This part closes the underside of a quadcopter's hub and clamps four arm roots against a plate above. From the craft's centre, x to the side and y to the rear, M3 arm screws pass at (±4, ±13) and (±15.25, ±15.25) mm, and M3 board screws at (±10, ±10) mm; their heads are 5.7 mm across and bear on this part. The arms leave at 40 degrees from the x axis, a 20 mm battery strap passes both sides at y = 0, and motor thrust can press a root down with 109 N at its outer screw. It must be light and must not conduct or screen aerials; 400 are needed a year.

Insulation, radio and low mass point to phenolic laminate, routed from flat sheet. The load is small: 109 N round a 5.7 mm head in 1.5 mm sheet gives 109 / (π x 5.7 x 1.5) = 4.1 MPa of shear, so 1.5 mm is enough.

Four ears follow the arms and carry the outer screws, making the plate about 52 x 51 mm. Between the ears the sides draw in to 42 mm, which keeps the strap from walking fore and aft. The front and rear edges are recessed 5.5 mm between the ears to save mass.

All twelve holes are 3.2 mm, with a 0.3 mm lead-in on both faces. Screws then start easily, and the plate can be fitted either way up.

The model, in FreeCAD:

```python
"""Bottom plate."""

import math

import FreeCAD as App
import Part
from FreeCAD import Vector

BOTTOM_T = 1.5
M3_CLEAR = 3.2
LEAD_IN = 0.3
STACK_LARGE, STACK_SMALL = 30.5, 20  # the two standard M3 board patterns
OUTER_SCREW = (STACK_LARGE / 2, STACK_LARGE / 2)  # large boards stand on their own M3 x 25 screws, run through the nuts in the plate above in place of the arm screws
STACK_HOLE = (STACK_SMALL / 2, STACK_SMALL / 2)  # passes all three layers, and takes the 3.1 pins of the assembly jig
INNER_SCREW = (4, 13)  # leaves a lane across the top of the plate above for a 20 mm battery strap
BOTTOM_EAR = [(21, 9.5, 7), (26.5, 14.5, 2), (18, 25.5, 3), (10, 25.5, 2), (10, 20, 2)]
QUADRANTS = [(1, 1), (-1, 1), (-1, -1), (1, -1)]


def four(point):
    """A point and its images in the other three quarters."""
    return [(sx * point[0], sy * point[1]) for sx, sy in QUADRANTS]


def across(rows):
    """Rows mirrored from right to left, in the order that continues an outline."""
    return [(-x, y, r) for x, y, r in reversed(rows)]


def along(rows):
    """Rows mirrored from +y to -y, in the order that continues an outline."""
    return [(x, -y, r) for x, y, r in reversed(rows)]


def outline(rows):
    """A face with straight sides between the rows, each corner rounded by its radius."""
    points = [Vector(x, y, 0) for x, y, _ in rows]
    corners = []
    for i, (_, _, r) in enumerate(rows):
        corner = points[i]
        back = (points[i - 1] - corner).normalize()
        ahead = (points[(i + 1) % len(points)] - corner).normalize()
        half = back.getAngle(ahead) / 2
        setback = r / math.tan(half)
        middle = (back + ahead).normalize() * (r / math.sin(half) - r)
        corners.append((corner + back * setback, corner + middle, corner + ahead * setback))
    edges = []
    for i, (start, middle, end) in enumerate(corners):
        edges.append(Part.LineSegment(corners[i - 1][2], start).toShape())
        edges.append(Part.Arc(start, middle, end).toShape())
    return Part.Face(Part.Wire(edges))


def screw_holes(points, thickness):
    """Cutters for M3 clearance holes through a plate, led in from both faces."""
    r = M3_CLEAR / 2
    profile = Part.makePolygon([
        Vector(0, 0, 0),
        Vector(r + LEAD_IN, 0, 0),
        Vector(r, 0, LEAD_IN),
        Vector(r, 0, thickness - LEAD_IN),
        Vector(r + LEAD_IN, 0, thickness),
        Vector(0, 0, thickness),
        Vector(0, 0, 0),
    ])
    hole = Part.Face(profile).revolve(Vector(0, 0, 0), Vector(0, 0, 1), 360)
    return [hole.translated(Vector(x, y, 0)) for x, y in points]


rear = BOTTOM_EAR + across(BOTTOM_EAR)
plate = outline(rear + along(rear)).extrude(Vector(0, 0, BOTTOM_T))
plate = plate.cut(screw_holes(four(INNER_SCREW) + four(STACK_HOLE) + four(OUTER_SCREW), BOTTOM_T))

result = plate
Part.show(result)
```
